At each pole of a drone's battery this conductor gathers three cells and leads their current, up to 80 A for seconds, into a circuit board. From the middle cell's axis, the others lie 22.8 mm to either side; the board stands upright across the row with its near face at 34.8 mm and its far face at 36.4 mm, and has a slot 0.8 x 9.3 mm in line with the cells. It is welded to the cell ends, nothing may be soldered over a cell, and 300 are needed a year.

Resistance settles the section. Copper of 14 x 0.3 mm has 0.09 milliohm from one cell to the next, so even the full 80 A would lose only 0.6 W there. Thicker copper would be harder to weld to a thin can.

The strip runs on as an 8.5 mm wide tab that passes the board's slot and stands 0.7 mm out beyond it. That leaves an edge to solder to, clear of every cell, and the joint is made before the strip is welded on. The tab's 2.55 mm² carry the whole current over about 7 mm and lose 0.3 W at the peak.

A slit of 7 x 1 mm lies between each cell's two welds. The flat shape is laser-cut, freed of burrs that could pierce insulation, and nickel-plated, which welds by laser more readily than bare copper.

CAD program (FreeCAD, mm):

```python
"""End strip."""

import FreeCAD as App
import Part
from FreeCAD import Vector

CELL_PITCH = 22.8
PACK_AT = (14.1, 94.1)
HOLDER_SIZE = (137.6, 46.7)
STRIP_T = 0.3
STRIP_W = 14
PACK_FRONT = PACK_AT[0] - HOLDER_SIZE[0] / 2
TAB_W = 8.5
TAB_OUT = 0.7
FUSE_BOARD_Y = PACK_FRONT - 0.2
BOARD_T = 1.6
CELLS = [((k - 2.5) * CELL_PITCH, row * CELL_PITCH / 2) for row in (1, -1) for k in range(6)]


def rounded_plate(x, y, length, width, radius):
    """A plate with its low corner at x, y and its upright edges rounded."""
    plate = Part.makeBox(length, width, STRIP_T, Vector(x, y, 0))
    return plate.makeFillet(radius, [e for e in plate.Edges if e.BoundBox.ZLength > STRIP_T / 2])


def slot(x, y, length, width):
    """A round-ended slot along X, centred at x, y."""
    r = width / 2
    a = length / 2 - r
    wire = Part.Wire([
        Part.LineSegment(Vector(x - a, y - r, 0), Vector(x + a, y - r, 0)).toShape(),
        Part.Arc(Vector(x + a, y - r, 0), Vector(x + a + r, y, 0), Vector(x + a, y + r, 0)).toShape(),
        Part.LineSegment(Vector(x + a, y + r, 0), Vector(x - a, y + r, 0)).toShape(),
        Part.Arc(Vector(x - a, y + r, 0), Vector(x - a - r, y, 0), Vector(x - a, y - r, 0)).toShape(),
    ])
    return Part.Face(wire).extrude(Vector(0, 0, STRIP_T))


def strip_plan(columns, rows):  # copper, 4.2 mm2: 0.09 milliohm from cell to cell, 0.6 W at 80 A
    """Whatever is soldered to a strip goes on a tab clear of the cells, and before the strip is welded to them."""
    length = (columns - 1) * CELL_PITCH + STRIP_W
    width = (rows - 1) * CELL_PITCH + STRIP_W
    outline = rounded_plate(-length / 2, -width / 2, length, width, 2.5)
    for i in range(columns):  # a slit between each pair of spot welds
        for j in range(rows):
            x = (i - (columns - 1) / 2) * CELL_PITCH
            y = (j - (rows - 1) / 2) * CELL_PITCH
            outline = outline.cut(slot(x, y, 7, 1))
    return outline


tip = FUSE_BOARD_Y - BOARD_T - TAB_OUT - PACK_AT[0] - CELLS[1][0]
strip = strip_plan(3, 1)
# the tab through the fuse board
tab = rounded_plate(tip, -TAB_W / 2, STRIP_W / 2 + 2, TAB_W, 0.5)
strip = strip.fuse(tab).removeSplitter()

result = strip
Part.show(result)
```
